Two sprung castors steady a driverless truck beside its drive wheel. As the drive tyre wears, the truck sinks and the castors press harder on the floor. Packing between castor and frame has to make up for that.

- The castor's flange is 100 × 84 mm with 10 mm corner radii. Four M8 screws hold it from below, at 80 × 60 mm, to a flat steel seat.
- A new truck needs 6 mm of packing on each castor, to be taken out in equal steps as the tyre wears.
- Each wheel should press with 520 N and drift by no more than 50 N between adjustments. Its spring adds 23 N per mm.
- The packing must not work loose while driving.
- Dry, dusty halls.
- 900 pieces a year.

The spring sets the thickness. A drift of 50 N at 23 N per mm allows a step of 2.2 mm, so each shim is 2 mm thick and three make up the 6 mm. One comes out for every 2 mm that the tyre loses, which is a change of 46 N.

The outline is the flange's own, 100 × 84 mm with 10 mm corners, so the whole flange is backed and nothing sticks out to catch. Four closed 9 mm holes take the M8 screws. Open slots would let a shim be pulled out with the screws only loosened, but could also let it creep out. Closed holes keep it captive, at the price of taking the castor off.

Mild steel sheet, laser-cut and zinc-plated, is enough, as the shim is only pressed between two flat faces.

CAD program (CadQuery, mm):

```python
"""Castor shim."""

import cadquery as cq

SIDES = (-1, 1)
CLEAR = {3: 3.4, 4: 4.5, 5: 5.5, 6: 6.6, 8: 9, 10: 11, 16: 17.5}  # ISO 273 medium


def grid(dx, dy, x=0, y=0):
    return [(x + i * dx / 2, y + j * dy / 2) for i in SIDES for j in SIDES]


CASTOR_BOLTS = grid(80, 60)
CASTOR_FLANGE = (100, 84, 6)
SHIM_T = 2

result = (
    cq.Workplane("XY")
    .rect(*CASTOR_FLANGE[:2])
    .extrude(SHIM_T)
    .edges("|Z")
    .fillet(10)
    .cut(
        cq.Workplane("XY")
        .pushPoints(CASTOR_BOLTS)
        .circle(CLEAR[8] / 2)
        .extrude(SHIM_T)
    )
)
```
